- Job: join the two fuselage halves of a survey drone along the rear belly seam and set them flush.
- Datum: y aft from the wing's leading edge, z down from the boom axis, x = 0 at the seam.
- Halves: 1.5 mm wall, 0.16 mm apart.
- Belly sections are superellipses (half width / widest z / belly z / exponent): y 265: 90 / 30 / 113 / 3.2; y 400: 70 / 46 / 110 / 2.8; y 550: 51 / 54 / 103 / 2.6; y 740: 34 / 58 / 93 / 2.5. The belly rises 1.3° outward from the seam.
- Ends: a frame's rear face at y 274; the tail cone's spigot at y 614.
- A frame at y 450 to 453 has a notch 24.4 mm wide and 1.6 mm deep beyond the lining.
- Load: fin side force, 10 N at 110 mm above the body's axis, a twist of 1.1 N m.
- Outdoors, -10 to 45 °C. 80 a year.

The seam needs a backing that follows a belly curved both ways, so that gluing it also lines up the halves. I print it in PA12 by laser sintering: the curve comes straight from the fuselage's shape, and 80 a year need no tool.

It is 24 mm wide, about 12 mm on each half, and so passes the frame's notch with 0.2 mm a side. Its outer face lies 1.65 mm inside the skin, which leaves 0.15 mm for glue behind the 1.5 mm wall. At 1.5 mm thick it clears the notch's floor by 0.1 mm.

The twist is small. Over an enclosed section of about 6,700 mm², 1.1 N m gives 0.08 N per mm of seam, or 0.007 MPa in a 12 mm lap. Alignment, not strength, sets the width.

The strip runs from y 274.2 to 613.8, 0.2 mm short of its neighbour at each end.

The model, in build123d:

```python
"""Keel strip."""

import math
from bisect import bisect
from functools import cache
from itertools import accumulate
from build123d import *

CUT, KEEP = Mode.SUBTRACT, Mode.INTERSECT
Y = Vector(0, 1, 0)
Z = Vector(0, 0, 1)
SIDES = (1, -1)  # right, left
PLY = 3  # birch plywood of ribs and frames
SLIP = 0.2  # gap at each end of the strip; in a round hole, on diameter
HULL = [(-332, 30, 22, 82, 2, 2, 52), (-292, 44, 5, 93, 2.2, 2.3, 50), (-235, 61, -14, 103, 2.5, 2.7, 46), (-150, 79, -33, 111, 2.9, 3.1, 40),
        (-50, 91, -46, 114, 3.4, 3.3, 30), (40, 94, -52, 114, 3.8, 3.3, 22), (160, 94, -49, 114, 3.8, 3.3, 22), (265, 90, -34, 113, 3.4, 3.2, 30),
        (400, 70, -14, 110, 2.8, 2.8, 46), (550, 51, 3, 103, 2.6, 2.6, 54), (740, 34, 25, 93, 2.5, 2.5, 58), (860, 26, 32, 85, 2.5, 2.5, 58), (955, 14, 39, 78, 2.5, 2.5, 58)]
NOSE_Y = HULL[0][0]
CONE_Y = 630
THRUST_Z = HULL[0][6]
SHELL, SHELL_BOND, DRAFT = 1.5, 0.15, 1.3  # wall; glue line on its free side; degrees
LINING = SHELL + SHELL_BOND
STRIP = (24, 1.5)  # lap strips behind the seam of the two halves
BAY_FRAME_Y = 271
ANTENNA_Y = 84
SWITCH_Y = 330
SWITCH = (12, 20)


def block(xs, ys, zs, mode=Mode.ADD, r=0, on=Location()):
    """A rectangle with corners r, extruded along Z of the frame on."""
    with BuildSketch(Plane(on * Pos(sum(xs) / 2, sum(ys) / 2, min(zs)))) as plan:
        if r:
            RectangleRounded(abs(xs[1] - xs[0]), abs(ys[1] - ys[0]), r)
        else:
            Rectangle(abs(xs[1] - xs[0]), abs(ys[1] - ys[0]))
    extrude(plan.sketch, abs(zs[1] - zs[0]), mode=mode)


def peg(at, along, d, length, mode=Mode.ADD, on=Location()):
    """A round boss or hole from a point along a direction."""
    add(Solid.make_cylinder(d / 2, length, Plane(at, z_dir=along)).moved(on), mode=mode)


def about(centre, size):
    return centre - size / 2, centre + size / 2


def blend(rows, u):
    """The row at station u, on curves that pass through the rows and never overshoot them."""
    rates = [[(q - p) / (b[0] - a[0]) for p, q in zip(a, b)] for a, b in zip(rows, rows[1:])]
    slopes = [rates[0], *([2 * p * q / (p + q) if p * q > 0 else 0 for p, q in zip(a, b)] for a, b in zip(rates, rates[1:])), rates[-1]]
    if not rows[0][0] <= u <= rows[-1][0]:
        k = 0 if u < rows[0][0] else -1
        return [v + m * (u - rows[k][0]) * (i < 4) for i, (v, m) in enumerate(zip(rows[k], slopes[k]))]
    k = min(bisect([r[0] for r in rows], u), len(rows) - 1) - 1
    h = rows[k + 1][0] - rows[k][0]
    t = (u - rows[k][0]) / h
    return [(1 + 2 * t) * (1 - t) ** 2 * a + t * (1 - t) ** 2 * h * p + t * t * (3 - 2 * t) * b + t * t * (t - 1) * h * q for a, b, p, q in zip(rows[k], rows[k + 1], slopes[k], slopes[k + 1])]


def section_point(row, t, draft):
    """A superellipse in (x, z); t runs from 0 on the +z centre line to pi on the -z one."""
    _, half, z0, z1, n0, n1, mid = row
    high, n = (z1 - mid, n1) if t < math.pi / 2 else (mid - z0, n0)
    x = half * round(math.sin(t), 12) ** (2 / n)
    return Vector(x, 0, mid + (high - x * math.tan(math.radians(draft))) * math.copysign(abs(math.cos(t)) ** (2 / n), math.cos(t)))


def flank(rows, y, side=1, inset=0, draft=0):
    """One side of a body's section at y, inset square to its skin."""
    row, fore, aft = (blend(rows, u) for u in (y, y - 1, y + 1))
    fine = [section_point(row, k * math.pi / 120, draft) for k in range(121)]
    run = [0, *accumulate((b - a).length for a, b in zip(fine, fine[1:]))]
    points = []
    for step in range(15):
        k = min(bisect(run, run[-1] * step / 14), 120) - 1
        t = min((k + (run[-1] * step / 14 - run[k]) / (run[k + 1] - run[k])) * math.pi / 120, math.pi)
        out = (section_point(row, t + 0.001, draft) - section_point(row, t - 0.001, draft)).cross(Y).normalized() if 0 < step < 14 else Z * math.cos(t)
        slope = out.dot(section_point(aft, t, draft) - section_point(fore, t, draft)) / 2
        point = section_point(row, t, draft) - out * (inset * math.hypot(1, slope))
        points.append(Vector(side * point.X, y, point.Z))
    ways = [Vector(way * side, 0, -math.tan(math.radians(draft))).normalized() * (points[1] - points[0]).length for way in SIDES]
    return Edge.make_spline(points, ways, parameters=list(range(15)), scale=False)


def stations(a, b, step):
    count = max(round((b - a) / step), 4)
    return [a + (b - a) * k / count for k in range(count + 1)]


def body(rows, inset, ys, draft=0):
    return Solid.make_loft([Wire([flank(rows, y, side, inset, draft) for side in SIDES]) for y in ys])


@cache
def hull(inset, y0, y1):
    """The fuselage between two stations, inset from its outer skin."""
    return body(HULL, inset, stations(y0, y1, 28), DRAFT)


ANTENNA_Z, ANTENNA_HOLE = blend(HULL, ANTENNA_Y)[2], 8
SPINE_SLOPE = math.degrees(math.atan((blend(HULL, SWITCH_Y + 5)[2] - blend(HULL, SWITCH_Y - 5)[2]) / 10))
SWITCH_SEAT = Pos(0, SWITCH_Y, blend(HULL, SWITCH_Y)[2]) * Rot(180 + round(SPINE_SLOPE, 1), 0, 0)
ROUND_HULL, CONE_SPIGOT = ((-120, 120), (-80, 140)), 16


def spine_holes():
    """Holes in the fuselage's top, for an antenna and a switch; they miss this belly strip."""
    peg((0, ANTENNA_Y, ANTENNA_Z - 2), Z, ANTENNA_HOLE, 8, CUT)
    peg((0, 0, 2), -Z, SWITCH[0] + SLIP, 8, CUT, SWITCH_SEAT)


REAR_SEAM = (BAY_FRAME_Y + PLY + SLIP, CONE_Y - CONE_SPIGOT - SLIP)
ys = REAR_SEAM
zs = (THRUST_Z, ROUND_HULL[1][1])

span = (NOSE_Y - 10, CONE_Y + 10)
with BuildPart() as part:
    add(hull(LINING, *span))
    block(about(0, STRIP[0]), ys, zs, KEEP)
    add(hull(LINING + STRIP[1], *span), mode=CUT)
    spine_holes()

result = part.part
```
